When the arm of a cooking station is raised, liquid runs down it and drips onto the deck in front of its hinge tower. A loose vessel catches it there. Datum: the deck's surface and the middle of the space.

- Two upright guides, 93.6 mm apart inside, stand left and right near the rear end, from 16 to 40 mm above the deck.
- The tower side is closed by a plate 74.5 mm behind the middle.
- A stop 8 mm high has its face 60.5 mm in front of the middle.
- The closed arm passes 95 mm above the deck.
- It must hold at least half a litre.
- The cook lifts it out with one hand and washes it in a machine. No seams or corners may hold dirt.
- 800 a year.

No seams means one drawn piece, and 800 a year can carry a small die. The tray is 304, 0.8 mm thick, laser-cut as a blank, drawn, struck, trimmed and deburred. The bend under the rim has a radius of only 1.7 mm, about twice the thickness, and the sheet would tear if it were drawn 55 mm deep over that. So it is drawn over a radius of about 5 mm, and a second stroke sets the rim before it is trimmed.

Its mouth is 92 × 128 mm and it is 55 mm high, which gives about 0.56 litre to the brim. The arm still passes 40 mm above it.

The walls lean 6 degrees, so the tray leaves the punch easily and drops between the guides without aim. At the top of the guides about 1.5 mm is free on each side. At the top of the stop about 0.6 mm is free, so it can't slide off the deck but comes free once lifted 8 mm.

The corners have a 14 mm radius at the mouth, which the lean narrows to about 8 mm at the floor, and the floor's edge has a 4 mm one, for the draw and for a cloth. A rim that reaches 4 mm out stiffens the mouth and gives the fingers a hold. It stands above the guides and doesn't touch them. Left square, its trimmed edge would keep a burr and could cut the fingers, so it is deburred all round, above and below, to a radius of 0.2 mm.

CAD program (CadQuery, mm):

```python
"""Drip tray."""

import math
import cadquery as cq

TRAY = (92, 128)
TRAY_H = 55
TRAY_DRAFT = 6
TRAY_R = 14
TRAY_T = 0.8
TRAY_RIM = 4
TRAY_EDGE = 0.2  # the rim is deburred, as the fingers hold it


def window(size, radius, z=0):
    sketch = cq.Sketch().rect(*size).vertices().fillet(radius).reset()
    return sketch.moved(cq.Location((0, 0, z)))


def tray_form(grow, rim):
    """The punch that shapes the tray, grown by a thickness, with a flange of that width."""
    top = TRAY_H - grow
    size = [side + 2 * grow / math.cos(math.radians(TRAY_DRAFT)) - 2 * grow * math.tan(math.radians(TRAY_DRAFT)) for side in TRAY]
    depth = TRAY_H - TRAY_T
    inset = depth * math.tan(math.radians(TRAY_DRAFT))
    form = (
        cq.Workplane("XY")
        .placeSketch(
            window([side - 2 * inset for side in size], TRAY_R + grow - inset, top - depth),
            window(size, TRAY_R + grow, top),
        )
        .loft(ruled=True)
        .faces("<Z")
        .edges()
        .fillet(4 + grow)
    )
    flange = (
        cq.Workplane("XY", origin=(0, 0, top))
        .placeSketch(window([side + 2 * rim for side in TRAY], TRAY_R + rim))
        .extrude(20)
    )
    form = form.union(flange)
    underside = form.faces("|Z").sort(lambda f: f.Center().z)[1].val()
    return form.newObject(underside.innerWires()[0].Edges()).fillet(2.5 - grow)


tray = tray_form(TRAY_T, TRAY_RIM).cut(tray_form(0, TRAY_RIM + 5))
rim = tray.faces("|Z").sort(lambda f: f.Center().z)[-2:].vals()  # its underside and top
tray = tray.newObject([edge for face in rim for edge in face.outerWire().Edges()]).fillet(TRAY_EDGE)

result = tray
```
